An aluminium end shield can't hold a motor's front ball bearing by itself, because it outgrows the bearing when it runs some 80 K warmer than at rest; a piece between the two must keep the bearing's outer ring, 90 mm across and 23 wide, tight and true under 1,840 N of radial load. The shield offers a round pocket of 100 H6 bore, 24.85 mm deep from its mouth, with an 80 mm opening in its floor. The bearing goes in from the mouth, where a flat plate is then screwed towards the shield and must press on the outer ring alone. Yearly need: 1,000.

A cup of C45 grows with the bearing and keeps its fit. The pocket then works on the cup instead, so the cup is 100.15 mm outside, to h6. Over 80 K the cast aluminium gains about 100 x (0.0000215 - 0.0000115) x 80 = 0.08 mm on the steel, and some 0.07 mm of grip remains. Pocket and cup may each take 0.022 mm off that within their limits, which still leaves 0.026 mm.

A 2 mm lip at the bottom, 80 mm inside, gives the outer ring a steel stop. The seat above it is 22.85 mm deep. The 23 mm ring therefore stands 0.15 mm proud, and the plate clamps the ring before it can touch the shield.

Outside, bore and lip are turned in one chucking, so they run true to each other. Shrinking still closes the bore unevenly, so it is sized to 90 H6 last, with the cup in its shield. A taper at the bottom of the outside leads the cup in, and a 0.5 mm chamfer at the mouth leads in the bearing.

The model, in CadQuery:

```python
"""Front seat."""

import cadquery as cq

FRONT_BEARING, FRONT_BEARING_AT = (40, 90, 23), 15  # 6308: bore, outside, width
FRONT_SEAT_D = 100
FRONT_SEAT_LIP_D = 80
SEAT_LIP_T = 2
SEAT_SHRINK = 0.15
FRONT_SEAT_PLAY = 0
RETAINER_AT = FRONT_BEARING_AT + FRONT_BEARING[2]
HUB_FACE_AT = RETAINER_AT - 0.15  # the outer ring stands proud of hub and seat, so the retainer clamps it


def seat_section(bearing, play, outside, lip, depth):
    """A steel cup for a bearing's outer ring, from its mouth at z = 0."""
    r, big, length = (bearing[1] + play) / 2, (outside + SEAT_SHRINK) / 2, depth + SEAT_LIP_T
    return [(big, 0), (big, length - 1), (big - 0.6, length), (lip / 2, length), (lip / 2, depth), (r, depth), (r, 0.5), (r + 0.5, 0)]


FRONT_SEAT = seat_section(FRONT_BEARING, FRONT_SEAT_PLAY, FRONT_SEAT_D, FRONT_SEAT_LIP_D, HUB_FACE_AT - FRONT_BEARING_AT)

seat = cq.Workplane("XZ").polyline(FRONT_SEAT).close().revolve(360, (0, 0), (0, 1))

result = seat
```
